The stem of a self-closing tap links a thumb lever above to a silicone sealing cup below. Measure from the top face of the tap's cover, up positive, valve shut.

The cover is 3 mm thick with a 10.25 mm hole; below it is a bore of at least 13.1 mm. A 4 mm pin at +7 carries the lever, whose fork is 10.4 mm wide inside, with a roof 4.2 mm from the pin's axis. The lever swings 30° one way and 90° the other, and must stop on the stem at both ends. It must also swivel about the stem's axis.

A spring, 12.6 mm outside and 10.6 inside, presses down at −14 with up to 13 N. The cup has a 2 mm floor and a 4.4 mm neck; its underside is at −35.3, and it must pull on and off by hand.

Lift is 3.2 mm. The spring's room should stay closed to dirt. Cleaning includes a 121 °C autoclave; 20,000 are needed yearly.

A round 10 mm shank lets the lever swivel without turning the cover. PP takes the heat and slides in the cover's hole with 0.25 mm play.

The eye is 8.4 mm wide, with a flat on each side. The fork's rear wall lands on one at 30°, its roof on the other at 90°. The eye's crown is set 0.6 mm low, so that the stub left by the moulding gate there can't touch the fork's roof.

A 12.9 mm collar carries the spring. Below it a 4.4 mm rod ends in a 6 mm knob, over which the cup snaps, held by 0.8 mm a side.

Pockets thin the shank to a 2.4 mm web against sinks. A full-round land 3.6 mm long is left between them and stays in the cover's hole at every lift. The mould parts along the axis, so eye and pockets need no slides.

The part in build123d (millimetres):

```python
"""Stem. An eye for the pin, a collar for the spring and a knob for the seat cup. It is round, so the lever swivels and can't undo the cover. The cover's top face, from which the brief measures, is at Z = 60."""

from build123d import *

BONNET_CEILING = 57  # the cover's underside
SEAT_Z = 25
CUP_FLOOR = 2
SEAT_PRESS = 0.3
STEM_D, EYE_R, EYE_FLAT, ROD_D, KNOB_D, KNOB_H = 10, 4.2, 6, 4.4, 6, 2.6
EYE_DROP = 0.6  # the eye's arc is centred below the pin, so that its gate's vestige clears the fork's roof
POCKET_W, STEM_WEB, STEM_LAND = 4, 2.4, 3.6
COLLAR_D, COLLAR_Z, COLLAR_T = 12.9, 44.5, 1.5
SPRING_Z = COLLAR_Z + COLLAR_T
TIP_Z = SEAT_Z - SEAT_PRESS
KNOB_Z = TIP_Z + CUP_FLOOR
PIVOT_Z = 67
PIN_D = 4
PLAY, DRAFT = 0.25, 1


def turned(points, rounds=(), inset=0):
    """A solid of revolution about Z from (radius, height) points; rounds are (point number, radius)."""
    with BuildPart() as part:
        with BuildSketch(Plane.XZ) as section:
            with BuildLine():
                Polyline(*points, close=True)
            make_face()
            for number, radius in rounds:
                fillet(section.vertices().sort_by_distance(points[number])[0], radius)
            if inset:
                mirror(about=Plane.YZ)
                offset(amount=-inset)
                split(bisect_by=Plane.YZ)
        revolve(axis=Axis.Z)
    return part.part


def knob():
    """The stem's lower end, with a lead-in for the seat cup."""
    return turned([(0, KNOB_Z), (KNOB_D / 2 - 0.5, KNOB_Z), (KNOB_D / 2, KNOB_Z + 0.9), (KNOB_D / 2, KNOB_Z + KNOB_H - 0.4), (ROD_D / 2, KNOB_Z + KNOB_H), (ROD_D / 2, COLLAR_Z), (0, COLLAR_Z)])


flat = PIVOT_Z - EYE_FLAT
with BuildPart() as stem:
    with BuildSketch(Plane.XZ):
        with BuildLine():
            head = CenterArc((0, PIVOT_Z - EYE_DROP), EYE_R, 0, 180)
            Polyline(head @ 1, (-EYE_R, flat), (-EYE_R - 1.6, flat - 2), (-EYE_R - 1.6, COLLAR_Z), (EYE_R + 1.6, COLLAR_Z), (EYE_R + 1.6, flat - 2), (EYE_R, flat), head @ 0)
        make_face()
    extrude(amount=STEM_D, both=True, taper=DRAFT / 1.5)
    with BuildSketch(Plane.XY.offset(SPRING_Z)):
        Circle(STEM_D / 2)
    extrude(amount=PIVOT_Z, mode=Mode.INTERSECT)
    add(turned([(0, COLLAR_Z - 0.5), (COLLAR_D / 2, COLLAR_Z), (COLLAR_D / 2, SPRING_Z), (0, SPRING_Z + 0.15)]))
    add(knob())
    # Pockets leave a web; the land between them stays in the cover's hole and shuts the spring's room
    for side in (Plane.XZ, Plane.XZ.rotated((0, 0, 180))):
        for low, high in ((SPRING_Z + 1, BONNET_CEILING - STEM_LAND / 2), (BONNET_CEILING + STEM_LAND / 2, PIVOT_Z - PIN_D)):
            with BuildSketch(side.offset(STEM_WEB / 2)):
                with Locations((0, (low + high) / 2)):
                    RectangleRounded(POCKET_W, high - low, 1.2)
            extrude(amount=STEM_D / 2, taper=-2 * DRAFT, mode=Mode.SUBTRACT)
    with BuildSketch(Plane.XZ * Pos(0, PIVOT_Z)):
        Circle((PIN_D + PLAY) / 2)
    extrude(amount=STEM_D, both=True, taper=-DRAFT, mode=Mode.SUBTRACT)

result = stem.part
```
